Two toothed belts link a servo motor to the ball screw beside it, and this piece gives the jack bolts that tension them something to push from. It sits on a flat, 160 mm wide and 70 long, on the screw's bearing housing; the flat has two M8 threads, 62 mm to each side of the middle and 33 mm from the end where the motor's flange begins. The motor's side faces it across a gap of 39.5 mm, and slides 2 mm each way. Its flange, the only part strong enough to be pushed, covers the first 16 mm from that end. At full torque the belts pull the motor toward the flat with at least 81 / 0.028 = 2,900 N. Two to a robot, so 200 a year.

The belts pull the motor toward this block and the bolts push it away, so the block is only squeezed against the flat. Its two M8 screws merely hold it in place. A plain block of C45, milled all round, drilled and tapped, will do.

It is 144 x 50 mm, inside the flat's 160 x 70. Two M10 jack bolts stand 40 mm to each side of the middle, 11 mm from the end, so that their heads press on the motor's flange. Two of them also let the fitter set the motor square to the belts.

The thickness of 24 mm gives an M10 x 25 bolt some 16 mm of thread. It leaves 15.5 mm to the motor: 6.4 for the bolt's head, 5 for a thin lock nut, and 4 for adjustment, of which 2 are needed each way. The M8 heads are sunk.

CAD program (OpenSCAD, mm):

```openscad
// Tension block. Its underside lies on the flat at z = 0, with the origin in its middle; the end where the motor's flange begins is at y = 25.

$fn = 96;

CLEARANCE = 9;          // M8
COUNTERBORE = [14, 8];  // M8: diameter, depth
JACK_THREAD = 10;       // M10, tapped through
TENSION_BLOCK = [144, 50, 24];
TENSION_SCREWS = [62, -8];
JACK_BOLTS = [40, 14];
eps = 0.01;

module both_sides(at) {
    for (side = [-1, 1])
        translate([side * at[0], at[1], 0])
            children();
}

module through_hole(d) {
    translate([0, 0, -eps])
        cylinder(d = d, h = TENSION_BLOCK[2] + 2 * eps);
}

module counterbored_hole() {
    through_hole(CLEARANCE);
    translate([0, 0, TENSION_BLOCK[2] - COUNTERBORE[1]])
        cylinder(d = COUNTERBORE[0], h = COUNTERBORE[1] + eps);
}

difference() {
    translate([-TENSION_BLOCK[0] / 2, -TENSION_BLOCK[1] / 2, 0])
        cube(TENSION_BLOCK);
    both_sides(TENSION_SCREWS) counterbored_hole();
    both_sides(JACK_BOLTS) through_hole(JACK_THREAD);
}
```
